This is the housing that tilts in a robot's fork and holds the last motor; 20 a year. Datum: the tilt axis (y) at mid-fork, x toward the tool.

- y = -70: a reducer's 118 mm pilot enters 6 mm; six M10 on an 88 mm circle from 30°, a 10 mm dowel at 0°.
- y = +70: a hollow journal, 70 mm, enters 6 mm; bore 34, four M6 on a 52 mm circle at 45°.
- x = 126: an adapter with a 104 × 4 mm spigot; eight M6 on a 126 mm circle from 22.5°.
- The motor, 80 mm square and 104 over its corners, reaches back to x = -38.
- x = -78: a 104 × 68 mm lid, four M4 at 90 × 52.
- A 6 mm gauge pin enters from above at y = 44.

The fork is 148 mm wide and clear to 150 mm behind the axis. Peak tilt torque is 1,600 Nm.

A motor has to sit inside a short drum with precise seats on three sides, so I cast it hollow. Ductile iron in sand suits 20 a year and gives strong threads. One core forms the room and is held at both ends, through the nose and through a 70 × 44 mm window behind the lid.

The drum has a radius of 87 mm, and the bosses on its sides are faced to 140 mm across, which leaves 4 mm to the fork on each side. An 88 mm square tunnel gives the motor 4 mm all round.

Between each side seat and the room stand 19 mm of iron, tapped right through for the screws. Six M10 screws at 45 kN, with friction of 0.15 at 44 mm radius, hold 1.78 kNm against the 1.6 kNm peak. The dowel sets the angle. Seats, lid face and gauge hole are machined after casting.

CAD program (FreeCAD, mm):

```python
"""Wrist body."""

import math
import FreeCAD as App
import Part
from FreeCAD import Vector

PITCH = {3: 0.5, 4: 0.7, 5: 0.8, 6: 1, 8: 1.25, 10: 1.5, 12: 1.75, 16: 2, 20: 2.5}
TAP_DRILL = {3: 2.5, 4: 3.3, 5: 4.2, 6: 5, 8: 6.8, 10: 8.5, 12: 10.2, 16: 14, 20: 17.5}
DRILL_POINT = 118
STOCK = 3
DRAFT = 2
LEAD_IN = 1


class Holes:
    """A pattern of holes. The plane lies on the mouths and its z points out of the metal."""

    def __init__(self, at, points, d, depth, kind, blind=False):
        self.at = at
        self.points = points
        self.d = d
        self.depth = depth
        self.kind = kind  # tap or ream
        self.blind = blind


class Seat:
    """A machined face of diameter face, cleared for over above it, with steps (diameter, depth) bored into it."""

    def __init__(self, at, face, steps, over=STOCK + 2):
        self.at = at
        self.face = face
        self.steps = steps
        self.over = over


def circle_of(d, count):
    start = 180 / count
    return [(d / 2 * math.cos(a), d / 2 * math.sin(a)) for a in (math.radians(start + 360 * k / count) for k in range(count))]


def corners(wide, high):
    return [(i * wide / 2, j * high / 2) for i, j in ((1, 1), (-1, 1), (-1, -1), (1, -1))]


def facing(way, x=0, y=0, z=0):
    """The plane through a point that looks along +X, -Y and so on."""
    sign = 1 if way[0] == "+" else -1
    normal, across = {
        "X": (Vector(sign, 0, 0), Vector(0, 1, 0)),
        "Y": (Vector(0, sign, 0), Vector(1, 0, 0)),
        "Z": (Vector(0, 0, sign), Vector(1, 0, 0)),
    }[way[1]]
    return App.Placement(Vector(x, y, z), App.Rotation(across, normal.cross(across), normal, "ZXY"))


def shifted(at, x, y, z):
    """The plane moved along its own axes."""
    return at * App.Placement(Vector(x, y, z), App.Rotation())


def ring_of(screws):
    return circle_of(screws[2], screws[1])


TILT_CARRIER = 118
TILT_CARRIER_SCREWS = (10, 6, 88)  # size, count, circle
TWIST_RING_SCREWS = (6, 8, 126)
PILOT_DEEP = 6
DOWEL = 10
SMALL_DOWEL = 6

BEARING = (70, 110, 20)  # 6014
WRIST_R, WRIST_HALF, NOSE_R, NOSE_X, WRIST_BACK, WRIST_ROOM = 87, 70, 70, 126, -78, 44
ADAPTER = (104, 4, 16)  # spigot, its length, thickness
TRUNNION = (80, 34, 52)  # collar, bore, screw circle
WRIST_BOSS = 73
WRIST_RIGHT = Seat(facing("-Y", y=-WRIST_HALF), 2 * WRIST_BOSS + 4, [(TILT_CARRIER, PILOT_DEEP)])
WRIST_CARRIER = Holes(shifted(WRIST_RIGHT.at, 0, 0, -PILOT_DEEP), ring_of(TILT_CARRIER_SCREWS), 10, 20, "tap")
WRIST_LEFT = Seat(facing("+Y", y=WRIST_HALF), 2 * WRIST_BOSS + 4, [(BEARING[0], PILOT_DEEP), (TRUNNION[1], 30)])
WRIST_TRUNNION = Holes(shifted(WRIST_LEFT.at, 0, 0, -PILOT_DEEP), circle_of(TRUNNION[2], 4), 6, 20, "tap")
WRIST_NOSE = Seat(facing("+X", NOSE_X), 2 * NOSE_R + 4, [(ADAPTER[0], ADAPTER[1] + 1)], 8)
WRIST_RING = Holes(WRIST_NOSE.at, ring_of(TWIST_RING_SCREWS), 6, 14, "tap", True)
WRIST_LID_SCREWS = Holes(facing("-X", WRIST_BACK), corners(90, 52), 4, 8, "tap", True)
WRIST_DOWEL = Holes(WRIST_CARRIER.at, [(TILT_CARRIER_SCREWS[2] / 2, 0)], DOWEL, WRIST_CARRIER.depth, "ream")
# Each axis has a reamed hole on either side of its gap; a two-pin gauge enters both only at the axis's zero.
WRIST_ZERO = Holes(facing("+Z", y=44, z=WRIST_R - 1), [(0, 0)], SMALL_DOWEL, 6, "ream", True)


def turn(profile, at):
    """Revolves (radius, height) corners about the plane's z."""
    points = [Vector(r, 0, h) for r, h in profile]
    face = Part.Face(Part.makePolygon(points + points[:1]))
    solid = face.revolve(Vector(0, 0, 0), Vector(0, 0, 1), 360)
    solid.Placement = at
    return solid


def prism(wide, high, radius, start, end):
    """A bar along x, wide in y and high in z, with rounded corners."""
    box = Part.makeBox(end - start, wide, high, Vector(start, -wide / 2, -high / 2))
    return box.makeFillet(radius, [e for e in box.Edges if e.BoundBox.XLength > 1])


def hub(r, at, below, above, edge=8):
    """A cast drum about the plane's z, drafted both ways from the plane."""
    slope = math.tan(math.radians(DRAFT))
    lower = Part.makeCone(r + below * slope, r, -below, Vector(0, 0, below))
    upper = Part.makeCone(r, r - above * slope, above)
    drum = lower.fuse(upper)
    if edge:
        rims = [e for e in drum.Edges if isinstance(e.Curve, Part.Circle) and abs(e.CenterOfMass.z) > 1]
        drum = drum.makeFillet(edge, rims)
    # the seam lies clear of the nose and the lid
    drum.Placement = at * App.Placement(Vector(0, 0, 0), App.Rotation(Vector(0, 0, 1), 120))
    return drum


def drilled_depth(holes):
    """How deep the full diameter of the drill goes in a blind hole."""
    return holes.depth + (3 * PITCH[holes.d] if holes.kind == "tap" else 1)


def drill(*patterns):
    bits = []
    for holes in patterns:
        r = holes.d / 2
        profile = [(0, 0), (r, 0)]
        if holes.blind:
            core, floor = r, -drilled_depth(holes)
            if holes.kind == "tap":
                core = TAP_DRILL[holes.d] / 2
                profile += [(r, -holes.depth), (core, -holes.depth)]
            profile += [(core, floor), (0, floor - core / math.tan(math.radians(DRILL_POINT / 2)))]
        else:
            profile += [(r, -holes.depth), (0, -holes.depth)]
        bits += [turn(profile, shifted(holes.at, x, y, 0)) for x, y in holes.points]
    return bits


def bore(*seats):
    cutters = []
    for seat in seats:
        mouth = seat.face / 2
        profile, level = [(0, seat.over), (mouth, seat.over), (mouth, 0)], 0
        for k, (d, depth) in enumerate(seat.steps):
            if k == 0:
                profile += [(d / 2 + LEAD_IN, 0), (d / 2, -LEAD_IN)]
            else:
                profile += [(d / 2, level)]
            profile += [(d / 2, -depth)]
            level = -depth
        cutters.append(turn(profile + [(0, level)], seat.at))
    return cutters


def wrist_skin():
    drum = hub(WRIST_R, facing("+Y"), 10 - WRIST_HALF, WRIST_HALF - 10, 8)
    boss = hub(WRIST_BOSS + 1, facing("+Y"), -WRIST_HALF - STOCK, WRIST_HALF + STOCK, 0)
    nose = Part.makeCylinder(NOSE_R - 0.5, NOSE_X + STOCK - 20)
    nose.Placement = facing("+X", 20)
    skin = drum.fuse(boss).fuse(nose)
    return skin.cut(Part.makeBox(20, 200, 200, Vector(WRIST_BACK - 20, -100, -100)))


def wrist_room():
    room = hub(WRIST_R - 19, facing("+Y"), -WRIST_ROOM - 1, WRIST_ROOM + 1, 6)
    room = room.fuse(prism(2 * WRIST_ROOM, 2 * WRIST_ROOM, 10, 0, NOSE_X + STOCK))
    room = room.fuse(prism(70, 44, 12, WRIST_BACK - STOCK, 0))
    return room.removeSplitter()


def make_wrist_body():
    body = wrist_skin().cut(wrist_room())
    for cutter in bore(WRIST_RIGHT, WRIST_LEFT, WRIST_NOSE):
        body = body.cut(cutter)
    body = body.cut(drill(WRIST_CARRIER, WRIST_TRUNNION, WRIST_RING, WRIST_LID_SCREWS, WRIST_DOWEL, WRIST_ZERO))
    return body.removeSplitter()


result = make_wrist_body()
Part.show(result)
```
